House a control board inside the electrics box of a battery trolley. The box keeps out splashes but breathes, so condensation and spray mist reach the inside.

Needs:
- Board 104 × 72 × 1.6 mm with 3.2 mm holes at ±48 and ±32 mm from its centre. Its plugs stand 8.6 mm above it.
- Six cable glands, all leaving on one short side: three M12 (lock nut 15 mm across flats) and three M16 (lock nut 20 mm across flats, 5 mm thick).
- Sealed by a flat, removable lid with a 3 mm foam gasket squeezed by a third.
- It stands on a flat aluminium plate, in a space 112 mm wide and 260 mm long including the glands, which stick out 25 mm. Height isn't limited below 200 mm.
- Vibration from rolling; no other load.
- Sixty a year.

At sixty a year a mould won't pay, and posts, recess and gland holes come free when the case is printed. Sintered PA12 is tough and needs no supports.

The glands set the height. The M12 row is 20 mm up and the M16 row 43 mm, at 25 mm pitch: the M16 nuts are 23.1 mm across corners and just pass each other. With the top nuts reaching 54.6 mm, the case is 58 mm high.

The outside is 140 × 100 mm with 4 mm walls. Four posts lift the board to 10 mm. The length leaves room beyond the board for two M4 screws through the floor, 122 mm apart. They go in before the glands and the board, because the middle gland nuts stand over the head at their end. The 4.5 mm holes leave 0.25 mm all round the screws, and water on the plate could creep up through them to the board. So each screw goes in with a ring of neutral-cure silicone under its head, which seals the hole and leaves the thread in the plate clean for its thread locker. A screw that has been out needs a fresh ring.

Corner posts take 2.9 mm lid screws. The rim has a recess 2 mm deep inside a 1.2 mm land: the lid seats on the land, so the 3 mm foam is always squeezed by a third, however hard the screws are driven.

The part in CadQuery (millimetres):

```python
"""Logic case."""

import cadquery as cq

SIDES = (-1, 1)
CLEAR = {3: 3.4, 4: 4.5, 5: 5.5, 6: 6.6, 8: 9, 10: 11, 12: 12.5, 14: 15.5, 16: 16.5, 22: 22.5, 30: 30.5}
LOGIC_CASE = (140, 100, 58)
CASE_WALL = 4
CASE_POST = 7
GASKET_ROOM = 2
GASKET_LAND = 1.2
LOGIC_GLANDS = [(y, z, thread) for z, thread in ((20, 12), (43, 16)) for y in (-25, 0, 25)]
LOGIC_FEET = [(s * 61, 0) for s in SIDES]  # silicone under the screws' heads seals these holes
BOARD = (104, 72)
BOARD_LIFT = 10
BOARD_HOLES = [(a * (BOARD[0] / 2 - 4), b * (BOARD[1] / 2 - 4)) for a in SIDES for b in SIDES]


def rods(d, points, bottom, top):
    return cq.Workplane("XY", origin=(0, 0, bottom)).pushPoints(points).circle(d / 2).extrude(top - bottom)


def case_posts(size):
    return [(a * (size[0] / 2 - CASE_POST), b * (size[1] / 2 - CASE_POST)) for a in SIDES for b in SIDES]


def open_case(size, feet):
    """A case with a screw post in each corner, and a recess in its rim for the gasket."""
    shell = (
        cq.Workplane("XY")
        .rect(size[0], size[1])
        .extrude(size[2])
        .edges("|Z")
        .fillet(4)
        .faces("<Z")
        .edges()
        .chamfer(1.8)
    )
    room = (
        cq.Workplane("XY", origin=(0, 0, CASE_WALL))
        .rect(size[0] - 2 * CASE_WALL, size[1] - 2 * CASE_WALL)
        .extrude(size[2])
        .cut(rods(9, case_posts(size), CASE_WALL, CASE_WALL + size[2]))
    )
    recess = (
        cq.Workplane("XY", origin=(0, 0, size[2] - GASKET_ROOM))
        .rect(size[0] - 2 * GASKET_LAND, size[1] - 2 * GASKET_LAND)
        .extrude(GASKET_ROOM)
        .edges("|Z")
        .fillet(4 - GASKET_LAND)
    )
    return (
        shell.cut(room)
        .cut(recess)
        .cut(rods(2.3, case_posts(size), size[2] - 12, size[2]))
        .cut(rods(CLEAR[4], feet, 0, CASE_WALL))
    )


piece = (
    open_case(LOGIC_CASE, LOGIC_FEET)
    .union(rods(7, BOARD_HOLES, CASE_WALL, BOARD_LIFT))
    .cut(rods(2.3, BOARD_HOLES, 1.5, BOARD_LIFT))
)
for y, z, thread in LOGIC_GLANDS:
    gland = (
        cq.Workplane("YZ", origin=(LOGIC_CASE[0] / 2 - CASE_WALL, y, z))
        .circle(CLEAR[thread] / 2)
        .extrude(CASE_WALL)
    )
    piece = piece.cut(gland)

result = piece
```
